Pairs of thin plates all over a drone frame are held apart and tied together by one common spacer.

- Distance between the plates' inner faces: 26 mm.
- An M2.5 screw enters each end through its plate, 4 to 5.5 mm deep, and is tightened to 0.45 N m.
- At the tightest of its places, the face of another plate runs 3 mm from the spacer's axis.
- The screws' tension, about 900 N, is greater than any flight or landing load on it.
- Rotor vibration, outdoors.
- Needed: 8,100 a year.

The neighbouring plate limits the radius to less than 3 mm, so the post is a plain 5 mm rod and clears it by 0.5 mm. At that size it turns from standard 6061-T6 bar with hardly any waste, which suits a piece made in thousands.

Round the M2.5 thread 14.7 mm² of metal remains. The screw's 900 N makes 61 MPa there, far below yield.

Each end has its own blind hole, drilled 8.5 mm and threaded for 6.5 mm. This takes the deepest screw with 1 mm to spare. It also avoids drilling 2.05 mm right through 26 mm, and leaves nearly 8 mm solid in the middle. Both ends are chamfered by 0.3 mm.

CAD program (CadQuery, mm):

```python
"""Post."""

from math import radians, tan
import cadquery as cq

THREAD = 2.5
CORE = 2.05
TAP_DEPTH, DRILL_DEPTH = 6.5, 8.5  # blind threads
DRILL_POINT = 118
LEAD_IN = 0.3
SPAN = 26  # between the two plates that a clamp or post holds
POST_D = 5


def blind_thread():
    """The room of a blind M2.5 hole, from z = 0 down."""
    point = CORE / 2 / tan(radians(DRILL_POINT / 2))
    return (
        cq.Workplane("XZ")
        .polyline([
            (0, 0),
            (0, -DRILL_DEPTH - point),
            (CORE / 2, -DRILL_DEPTH),
            (CORE / 2, -TAP_DEPTH),
            (THREAD / 2, -TAP_DEPTH),
            (THREAD / 2, 0),
        ])
        .close()
        .revolve(360, (0, 0, 0), (0, 1, 0))
    )


length = SPAN

rod = (
    cq.Workplane("XY")
    .circle(POST_D / 2)
    .extrude(length)
    .edges("%CIRCLE")
    .chamfer(LEAD_IN)
    .cut(blind_thread().translate((0, 0, length)))
    .cut(blind_thread().rotate((0, 0, 0), (1, 0, 0), 180))
)

result = rod
```
